- Carries the two toothed wheels at the front end of a walking belt and turns with them.
- Datum: middle of the shaft.
- Wheels: bore 30 mm, 30 wide, centred at ±237 mm, each with a keyway, centred on a tooth gap, for a DIN 6885 key 8 × 7 × 18. Their tooth gaps must line up, or the slats between the two tracks run askew.
- Ball bearings 6205, 25 × 52 × 15 mm, with their inner faces at ±291 mm.
- A loose spacer tube, bore 30.2 mm, fills the gap between wheel and bearing.
- Load per wheel: 662 N down when a 135 kg walker stands over it, and 1,000 N of track pull.
- About 65 rpm at walking speed, in a dry room.
- 60 a year.

Everything on this shaft is located by shoulders, so it's a turned part, in C45 for firm keyseats.

The middle is 35 mm thick and 444 mm long; its shoulders set the wheels' inner faces. Next come 30 mm seats, 69 mm long, for wheel and spacer, then 25 mm ends, 15 mm long, for the bearings. The wheels get a press fit, the bearings a lighter one. The total length is 612 mm, flush with the bearings' outer faces.

Down load and track pull combine to 1,200 N at each wheel. The bearing's centre lies 61.5 mm further out, so the bending moment is 74 Nm. On the 30 mm seat that is 28 MPa before the keyseat's notch effect, which leaves a wide margin.

Both keyseats, 8 mm wide and 4 mm deep, are milled in one clamping on the same side. That puts the two wheels' teeth in phase.

The model, in FreeCAD:

```python
"""Front drum shaft."""

import FreeCAD as App
import Part
from FreeCAD import Vector


def both(size):
    return -size, size


LEAD_IN = 0.5
BEARINGS = {"6201": (12, 32, 10), "NA4902": (15, 28, 14), "6205": (25, 52, 15), "7905": (25, 42, 9)}  # ISO 15
CHASSIS_Y = 283
CHASSIS_T = 8
WHEEL_W = 30
WHEEL_Y = 237
WHEEL_BORE = 30
WHEEL_KEY = (8, 7, 18)  # DIN 6885 A


def slot(a, b, width):
    """The face of a slot along Z between the centres a and b, square to X."""
    r = width / 2
    x, y = a.x, a.y
    a1, a2 = Vector(x, y - r, a.z), Vector(x, y + r, a.z)
    b1, b2 = Vector(x, y - r, b.z), Vector(x, y + r, b.z)
    return Part.Face(Part.Wire([
        Part.LineSegment(a2, b2).toShape(),
        Part.Arc(b2, Vector(x, y, b.z + r), b1).toShape(),
        Part.LineSegment(b1, a1).toShape(),
        Part.Arc(a1, Vector(x, y, a.z - r), a2).toShape(),
    ]))


def turned(steps, start=0, edge=LEAD_IN):
    """A round piece along Z from steps (diameter, length), with its edges chamfered."""
    corners, z = [], start
    for d, length in steps:
        corners += [Vector(d / 2, 0, z), Vector(d / 2, 0, z + length)]
        z += length
    corners += [Vector(0, 0, z), Vector(0, 0, start)]
    profile = []
    for k, here in enumerate(corners):
        back, on = corners[k - 1] - here, corners[(k + 1) % len(corners)] - here
        if here.x > 0 and back.cross(on).y > 0 and min(back.Length, on.Length) > 2 * edge:
            profile += [here + back * (edge / back.Length), here + on * (edge / on.Length)]
        else:
            profile.append(here)
    face = Part.Face(Part.makePolygon(profile + profile[:1]))
    return face.revolve(Vector(0, 0, 0), Vector(0, 0, 1), 360)


def key_seat(d, z, key=WHEEL_KEY):
    """The cutter for a shaft's keyseat toward +X, DIN 6885."""
    floor = d / 2 - key[1] / 2 - 0.5
    a, b = (Vector(floor, 0, z + s * (key[2] - key[0]) / 2) for s in both(1))
    return slot(a, b, key[0]).extrude(Vector(d - floor, 0, 0))


inner, outer = WHEEL_Y - WHEEL_W / 2, CHASSIS_Y + CHASSIS_T
bore, _, width = BEARINGS["6205"]

# wheel seats r6, bearing seats k5
shaft = turned([
    (bore + 0.01, width),
    (WHEEL_BORE + 0.04, outer - inner),
    (35, 2 * inner),
    (WHEEL_BORE + 0.04, outer - inner),
    (bore + 0.01, width),
], start=-outer - width)
for y in both(WHEEL_Y):
    shaft = shaft.cut(key_seat(WHEEL_BORE, y))

result = shaft
Part.show(result)
```
